For transport, a fork-lift's tines run through pockets along both sides of a robot's foot, and the rear pocket on each side hangs behind the foot on this bracket. From the front one of two M12 threads in the foot's side, the second lies 72 mm rearward at the same height, the foot's flat side ends at 100 mm, and the pocket's centre lies 295 mm rearward and 33 mm up; the pocket is a steel box section 130 mm long, 90 mm high and 160 mm wide. Lifting with shock brings 3 kN upward at the pocket's middle, the floor is 21 mm below the threads, and both sides of 1,500 robots a year make 3,000.

The pocket hangs 223 mm behind the rear screw, so the bracket is a short cantilever. I cut it from 12 mm S355 plate by laser, and weld the pocket to it.

At the rear screw's hole the plate is about 69 mm deep. There 3 kN × 223 mm gives 669 N m and about 96 MPa of bending. The pocket's middle also stands 86 mm out from the plate's own middle, which twists the free part by 258 N m, about 79 MPa of shear. S355 bears both.

The top edge slopes from 48 mm depth at the front to 102 mm at the pocket, leaving 6 mm above and below the box for the weld and 9 mm behind it. The lower edge lies 18 mm under the screws, so it clears the floor by 3 mm. Flat on both sides, the same plate turned over fits left and right.

The model, in CadQuery:

```python
"""Rear fork plate. x runs forward and y up, from the middle of the front pocket at the height of the screws; the front screw's hole is at x = -330."""

import cadquery as cq

CLEARANCE = {3: 3.4, 4: 4.5, 5: 5.5, 6: 6.6, 8: 9, 10: 11, 12: 13.5, 16: 17.5, 20: 24}
FORK_SPAN = 625
FORK_PLATE = 12

REAR_FORK_BOLTS = [(-330, 0), (-402, 0)]

front = REAR_FORK_BOLTS[0][0] + 20
plate = (
    cq.Workplane("XY")
    .polyline([(-FORK_SPAN - 74, -18), (front, -18), (front, 30), (74 - FORK_SPAN, 84), (-FORK_SPAN - 74, 84)])
    .close()
    .extrude(FORK_PLATE)
    .edges("|Z and (not <Y)")
    .fillet(8)
    .edges("|Z and <Y")
    .fillet(4)
    .faces(">Z")
    .workplane(origin=(0, 0, 0))
    .pushPoints(REAR_FORK_BOLTS)
    .hole(CLEARANCE[12])
)

result = plate
```
